- Holds an adjustable end stop on the barrel of a rodless cylinder, next to its end cap.
- Datum: x from the cap's face towards the table, y across from the middle, positive to the right as seen from the cap, z from the mounting face.
- Cap: 53 wide, top at z 39.5.
- Barrel: two wings with flat tops at z 38.3 from y ±17.5 to ±20. A steel band between them, top at z 36.95, must stay free.
- Jaws under the wings: each is pulled up by two M5 screws, 10 apart along x, at y ±24.5. The wing pushes it outward; its outer top slopes down at 30°, on a line through y 26, z 39.3.
- Stop bolt: M8 x 30 with a 5 mm lock nut, at y 6.3, z 46.5. It meets the table at x 26.5 and must go in 11.5 further.
- Shock absorber, optional: M10 x 1 at y -7.2, z 47. Its lock plate has M4 screws at y ±16.5, z 47.
- Blow on the bolt: 3.4 kN.
- Room: below z 54, within y ±35.
- 6,000 a year.

The block is a bridge over the band with threads along the stroke. Milled 6061 flat bar suits that: all its shape lies in one cross-section, and the rest is drilled.

Length is the tight size. Of the 26.5 mm between cap and table, the nut takes 5 and the bolt's tip stands 1.5 mm proud, so the block is 20 long. Screwed in by 11.5 mm, the bolt still has 12 mm of thread, or 1.5 diameters.

Its top is at z 53.5, under the limit. The arch at z 39.3 clears the band by 2.3 mm and leaves 2.7 mm under the M10 thread.

Only two narrow pads rest on the wings, so the block cannot rock on the surface between. At each side a heel slopes at 30° and backs the jaw. It takes the jaw's outward thrust, which would otherwise bend the M5 screws. The screw heads sink 5 mm, flush with the top. The end faces are flat, so the block can stand against the cap.

The model, in build123d:

```python
"""Stop block. Two pads rest on the wings; a sloping heel at each end backs its jaw.

Here x counts from the block's middle towards the cap: it is 10 minus the brief's x. y and z are the brief's."""

from collections import namedtuple
from math import radians, tan
from build123d import *

WING_Z = 38.3
LEAD_IN = 0.5
BLOCK_L, BLOCK_W, BLOCK_Z = 20, 60, 53.5
ARCH_Y, ARCH_Z, PAD_Y = 16.5, 39.3, 20.3
HEEL_Y, HEEL_SLOPE = (26, 29.6), 30  # the slope meets the jaw's thrust squarely; the screws take 3.5 N m
BLOCK_SCREW_PITCH, BLOCK_SCREW_Y, BLOCK_SCREW_SINK = 10, 24.5, 5
BOLT_Y = 6.3
BOLT_Z = 46.5
BOLT_PITCH = 1.25
ABSORBER_Y = -7.2  # M10 x 1 for a shock absorber
LOCK_SCREW_Y = 16.5
LOCK_Z = 47
DOWN = (0, 0, -1)
EAST = (1, 0, 0)
ON_BASE = (Align.CENTER, Align.CENTER, Align.MIN)
SIDES = (1, -1)
DRILL_POINT = 140
Drilling = namedtuple("Drilling", "name at along d depth kind thread mouth cone", defaults=("drill", None, 0, 90))


def tapped(name, at, along, d, pitch, depth):
    return Drilling(name, at, along, round(d - pitch, 1), depth + 2 * pitch, thread=(d, pitch, depth), mouth=d + 0.4)


def drill(holes):
    """Cuts the holes from the part that is being built."""
    for hole in holes:
        radius = hole.d / 2
        with Locations(Plane(hole.at, z_dir=hole.along)):
            Cylinder(radius, hole.depth, align=ON_BASE, mode=Mode.SUBTRACT)
            if hole.kind != "flat":
                with Locations((0, 0, hole.depth)):
                    Cone(radius, 0, radius / tan(radians(DRILL_POINT / 2)), align=ON_BASE, mode=Mode.SUBTRACT)
            if hole.thread:
                Cylinder(hole.thread[0] / 2, hole.thread[2], align=ON_BASE, mode=Mode.SUBTRACT)
            if hole.mouth:
                Cone(hole.mouth / 2, 0, hole.mouth / 2 / tan(radians(hole.cone / 2)), align=ON_BASE, mode=Mode.SUBTRACT)


def outline(corners):
    """A sketch through the corners (u, v) or (u, v, radius)."""
    points = [c[:2] for c in corners]
    clockwise = sum(a[0] * b[1] - b[0] * a[1] for a, b in zip(points, points[1:] + points[:1])) < 0
    with BuildSketch() as sketch:
        Polygon(*(points[::-1] if clockwise else points), align=None)
        for u, v, radius in (c for c in corners if len(c) == 3):
            fillet(sketch.vertices().sort_by_distance((u, v, 0))[0], radius)
    return sketch.sketch


def symmetric(half):
    return outline(half + [(-c[0], *c[1:]) for c in reversed(half)])


def on_heel(y):
    return ARCH_Z - (y - HEEL_Y[0]) * tan(radians(HEEL_SLOPE))


HEEL_Z = on_heel(HEEL_Y[1])
BLOCK_SCREWS = [(end * BLOCK_SCREW_PITCH / 2, side * BLOCK_SCREW_Y) for side in SIDES for end in SIDES]
BLOCK_HOLES = [
    tapped("stop bolt", (-BLOCK_L / 2, BOLT_Y, BOLT_Z), EAST, 8, BOLT_PITCH, BLOCK_L),
    tapped("shock absorber", (-BLOCK_L / 2, ABSORBER_Y, LOCK_Z), EAST, 10, 1, BLOCK_L)._replace(mouth=11),
    *[tapped("lock screw", (-BLOCK_L / 2, side * LOCK_SCREW_Y, LOCK_Z), EAST, 4, 0.7, BLOCK_L)._replace(mouth=6) for side in SIDES],
    *[Drilling("jaw screw", (x, y, BLOCK_Z), DOWN, 5.5, BLOCK_Z - WING_Z + 0.5) for x, y in BLOCK_SCREWS],
    *[Drilling("jaw screw head", (x, y, BLOCK_Z), DOWN, 9.2, BLOCK_SCREW_SINK, "flat") for x, y in BLOCK_SCREWS]]

end = BLOCK_W / 2
section = Plane.YZ * symmetric([(ARCH_Y, ARCH_Z), (ARCH_Y, WING_Z), (PAD_Y, WING_Z), (PAD_Y, ARCH_Z), (HEEL_Y[0], ARCH_Z),
                                (HEEL_Y[1], HEEL_Z), (end, HEEL_Z), (end, BLOCK_Z - LEAD_IN), (end - LEAD_IN, BLOCK_Z)])
with BuildPart() as block:
    extrude(section, BLOCK_L / 2, both=True)
    drill(BLOCK_HOLES)

result = block.part
```
